- Core of a robot's MIG torch: joins cable to neck and passes 350 A, shielding gas at 0.1 bar and the wire. 120 a year.
- Datum: front end; distances run rearward, mm.
- Neck: 16 mm tube, 30 deep, with an O-ring of 1.5 cord behind it. Cutting ring and M24 x 1.5 union nut to ISO 8434-1; the nut reaches to 8. An M5 screw from above, at 16.5, keys the tube.
- Insulating collar, bore 26.1, from 11 to 22; insulating tube, bore 26.06, from 22 to 70, held in a clamp; the handle's insulating sleeve, bore 26.1, from 70 to 120.
- Clamp's key: 5 mm pin from below at 60, tip at radius 9.5.
- Wire guide: 11.9 x 24, centred at 86. A wire brake with M8 thread enters from above there.
- Cable connector: M16 x 1.5, 14 long, seated on the rear end at 120, with a 16 x 1.5 O-ring.

One turned brass bar does it all: it conducts, cuts clean threads and needs no joint that could leak gas or heat up.

The outside is 26 mm. The current's narrowest way is the relief behind the front thread, 21.8 outside and 16.1 inside: 170 mm², or 2.1 A/mm² at 350 A. The whole body loses only about 2 to 3 W.

The front end has the cutting ring's cone, the M24 thread and a 16.1 mm socket, 31.2 deep, which squeezes the neck's O-ring to 1.2. These are cut in one chucking, so that the neck runs true. The cone narrows from 18.3 to 16.1 mm over 5.175 mm, which gives the ring's 24°; a length of 5.4 mm would miss it by 1°. The second chucking makes the guide's 12 mm seat, the M16 thread and a 1.15 mm recess for the connector's O-ring. A 10 mm bore joins both ends.

The key's hole is blind. It leaves about 1.5 mm of metal over the bore, so no gas escapes there. The M5 and M8 holes go through, since their screws must reach neck and guide. The neck's O-ring keeps the gas from the M5 hole; the M8 hole opens into the gas, so the brake's thread must be set in sealant.

The model, in CadQuery:

```python
"""Torch body. z runs rearward from the front end, and x points up."""

import math
import cadquery as cq

BODY_D = 26
BODY_L = 120
BODY_BORE = 10
LOCK_T = 22
WIRE_BRAKE_Z = 86
NUT_THREAD = 24
NUT_THREAD_L = 11
CONE_D = 18.3
CONE_L = 5.175  # gives the cutting ring's 24 degrees
CABLE_THREAD = 16
CABLE_THREAD_L = 14
CABLE_SEAL = (20, 1.15)
GUIDE_D = 12
GUIDE_L = 24
KEY_D = 5
KEY_Z = 60
KEY_TIP = 9.5
NECK_SEAL = 1.2
NECK_D = 16
NECK_IN = 30
PITCH = {16: 1.5}
POINT = math.tan(math.radians(31))  # a 118 degree drill point

NECK_SCREW_Z, GUIDE_Z = (NUT_THREAD_L + LOCK_T) / 2, WIRE_BRAKE_Z - GUIDE_L / 2


def torch_body_profile():
    """Cone and thread for the neck in front; behind, the seat of the wire guide and the thread, face and O-ring room for the cable's connector."""
    seal_d, seal_deep = CABLE_SEAL
    core, tapped_to = CABLE_THREAD - PITCH[CABLE_THREAD], BODY_L - CABLE_THREAD_L - 2
    corners = [  # (diameter, z)
        (CONE_D, 0),
        (NUT_THREAD - 2 * 1, 0),
        (NUT_THREAD, 1),
        (NUT_THREAD, NUT_THREAD_L - 2.65),
        (NUT_THREAD - 2.2, NUT_THREAD_L - 2.65),
        (NUT_THREAD - 2.2, NUT_THREAD_L),
        (BODY_D - 2 * 0.3, NUT_THREAD_L),
        (BODY_D, NUT_THREAD_L + 0.3),
        (BODY_D, BODY_L - 0.5),
        (BODY_D - 2 * 0.5, BODY_L),
        (seal_d, BODY_L),
        (seal_d, BODY_L - seal_deep),
        (CABLE_THREAD, BODY_L - seal_deep),
        (CABLE_THREAD, tapped_to),
        (core, tapped_to),
        (core, tapped_to - 4),
        (GUIDE_D, tapped_to - 4),
        (GUIDE_D, GUIDE_Z),
        (BODY_BORE, GUIDE_Z),
        (BODY_BORE, NECK_IN + NECK_SEAL),
        (NECK_D + 0.1, NECK_IN + NECK_SEAL),
        (NECK_D + 0.1, CONE_L),
    ]
    return [(d / 2, z) for d, z in corners]


def screw_hole(d, depth, z):
    """A threaded hole's tool, going in from the top of the body."""
    return cq.Workplane("YZ", origin=(BODY_D / 2 + 2, 0, z)).circle(d / 2).extrude(-depth - 2)


def key_hole():
    """The reamed blind hole's tool, going in from the bottom of the body."""
    depth, core = BODY_D / 2 - KEY_TIP + 0.5, KEY_D - 0.2
    return (
        cq.Workplane("XZ", origin=(-BODY_D / 2, 0, KEY_Z))
        .polyline([
            (-2, 0),
            (-2, KEY_D / 2),
            (depth, KEY_D / 2),
            (depth, core / 2),
            (depth + 1, core / 2),
            (depth + 1 + core / 2 * POINT, 0),
        ])
        .close()
        .revolve(360, (0, 0, 0), (1, 0, 0))
    )


def make_torch_body():
    return (
        cq.Workplane("XZ")
        .polyline(torch_body_profile())
        .close()
        .revolve(360, (0, 0, 0), (0, 1, 0))
        .cut(screw_hole(5, 7, NECK_SCREW_Z))
        .cut(screw_hole(8, 9, WIRE_BRAKE_Z))
        .cut(key_hole())
    )


result = make_torch_body()
```
